The hand of a prosthetic arm is set by hand in two directions: it turns about the forearm's axis X and tilts about an axis along Y at x = 15. This part joins the two movements.

- Forearm side: a fixed ring with a bore of 21.2 mm from x = -3 to 0.7, then a recess of 40.6 mm to its front face at x = 3.5.
- A notched disc, 27 mm across, is fastened behind the ring at x = -3.1 and must turn with this part.
- Hand side: a barrel of 8.5 mm radius, 27.4 mm long, centred on the tilt axis. It stops at ±30° against a face at x = 6.
- At -Y a 5 mm pivot pin comes out of the barrel. At +Y come a 4 mm push stem and twelve 2 mm locking dowels, on a 6 mm radius at 15°, 45° and so on, reaching y = 17.9.
- A return spring, 5.4 mm across, sits round the stem from y = 17.4. A cap closes that side at y = 19.
- Wires need a 9 mm way along X.
- Tilting load: 2.2 N m. Dry use; 40 a year.

The piece is a turning spigot with two lugs, and at 40 a year it is best sintered in one piece of PA12.

A 21 mm spigot runs in the ring with 0.1 mm clearance all round. A 40 mm collar bears on the recess floor. Under 2.2 N m the collar's edge and the far edge of the disc work 33.5 mm apart, so the disc is pulled with about 66 N. Three screws and a keyway tie the disc on.

The lugs are 5 mm thick and start at y = ±14, which leaves 0.3 mm beside the barrel. They widen toward the 44 mm flange, where the bending is greatest. The dowel holes are reamed to 2.07 mm, and each dowel bears 2.2 / (12 × 0.006) = 31 N. The +Y side is cut flat at y = 19 for the cap, with a shallow pocket for the spring. The wires pass through a 9 mm bore.

The model, in OpenSCAD:

```openscad
// Wrist yoke.

$fn = 96;
eps = 0.01;

SLIDE = 0.2;  // on each side of a guide
SEAT = 0.1;  // between pieces that are screwed together
PIN = 2;  // lock pins
STOUT = 4;  // lock stem
PIVOT = 5;  // wrist pivots
CLOSE = 0.03;  // reamed bores, on the pin's diameter
EASY = 0.07;
FREE = 0.1;
PILOT = 1.6;
LEAD_IN = 0.3;
SPRING_BACK = 0.01;  // nylon closes a little behind the reamer
TILT_X = 15;
TILT_R = 8.5;
STEP = 30;
LUG_Y = [14, 19];
CAP_T = 4.4;
YOKE_R = 22;
YOKE_X = [3.8, 6];
COLLAR_R = 20;
COLLAR_X = 0.8;
POCKET_X = -3;
SPIGOT_D = 21;
CABLE_BORE = 9;
DISC_GRIP = 4.5;
LOCK_R = 6;
TILT_SPRING_D = 5.4;
TILT_SPRING_Y = 17.4;

end = POCKET_X - SEAT;

// Turns z to run along X, with x along Y.
module on_x() {
    rotate([90, 0, 90]) children();
}

// A place whose z runs along Y.
module pin_axis(x, z, y = 0) {
    translate([x, y, z]) rotate([-90, 0, 0]) children();
}

// Extrudes a sketch of (x, z).
module across(y0, y1) {
    translate([0, y1, 0]) rotate([90, 0, 0]) linear_extrude(y1 - y0) children();
}

// A bore with a lead-in at each mouth.
module bore(d, z0, z1) {
    r = (d - SPRING_BACK) / 2;
    rotate_extrude()
        polygon([
            [0, z0 - eps],
            [r + LEAD_IN, z0 - eps],
            [r + LEAD_IN, z0],
            [r, z0 + LEAD_IN],
            [r, z1 - LEAD_IN],
            [r + LEAD_IN, z1],
            [r + LEAD_IN, z1 + eps],
            [0, z1 + eps]
        ]);
}

module pilot_hole(length) {
    translate([0, 0, -length - 0.7]) cylinder(d = PILOT, h = length + 0.7);
}

module lug_outline() {
    hull() {
        translate([TILT_X, 0]) circle(TILT_R, $fn = 192);
        translate([YOKE_X[0], -10.8]) square([eps, 21.6]);
    }
}

// Flange, collar and spigot, turned about X.
module body() {
    on_x() rotate_extrude($fn = 192)
        polygon([
            [0, end],
            [SPIGOT_D / 2 - 0.5, end],
            [SPIGOT_D / 2, end + 0.5],
            [SPIGOT_D / 2, COLLAR_X],
            [COLLAR_R, COLLAR_X],
            [COLLAR_R, YOKE_X[0]],
            [YOKE_R, YOKE_X[0]],
            [YOKE_R, YOKE_X[1]],
            [0, YOKE_X[1]]
        ]);
}

difference() {
    union() {
        body();
        across(LUG_Y[0], LUG_Y[1] + eps) lug_outline();
        across(-LUG_Y[1], -LUG_Y[0]) lug_outline();
    }

    // spring pocket
    pin_axis(TILT_X, 0, TILT_SPRING_Y)
        cylinder(d = TILT_SPRING_D + 2 * SLIDE, h = LUG_Y[1] - TILT_SPRING_Y + 1);

    // flat for the tilt cap
    translate([-50, LUG_Y[1], -50]) cube(100);

    on_x() bore(CABLE_BORE, end, YOKE_X[1]);

    // wrist pivot, lock stem and lock pins
    pin_axis(TILT_X, 0) {
        rotate([180, 0, 0]) bore(PIVOT + CLOSE, LUG_Y[0], LUG_Y[1]);
        bore(STOUT + FREE, LUG_Y[0], TILT_SPRING_Y);
    }
    for (a = [STEP / 2 : STEP : 359])
        pin_axis(TILT_X + LOCK_R * cos(a), LOCK_R * sin(a))
            bore(PIN + EASY, LUG_Y[0], LUG_Y[1]);

    // keyway for the index disc
    translate([end - eps, -2.1, 6]) cube([2 + eps, 4.2, 6]);

    // index disc screws
    for (angle = [30, 150, 270])
        translate([end - DISC_GRIP, 7.5 * cos(angle), 7.5 * sin(angle)])
            rotate([0, -90, 0]) pilot_hole(10);

    // tilt cap screws
    for (side = [1, -1])
        pin_axis(8.3, side * 7.2, LUG_Y[1] + CAP_T - 1) pilot_hole(9);
}
```
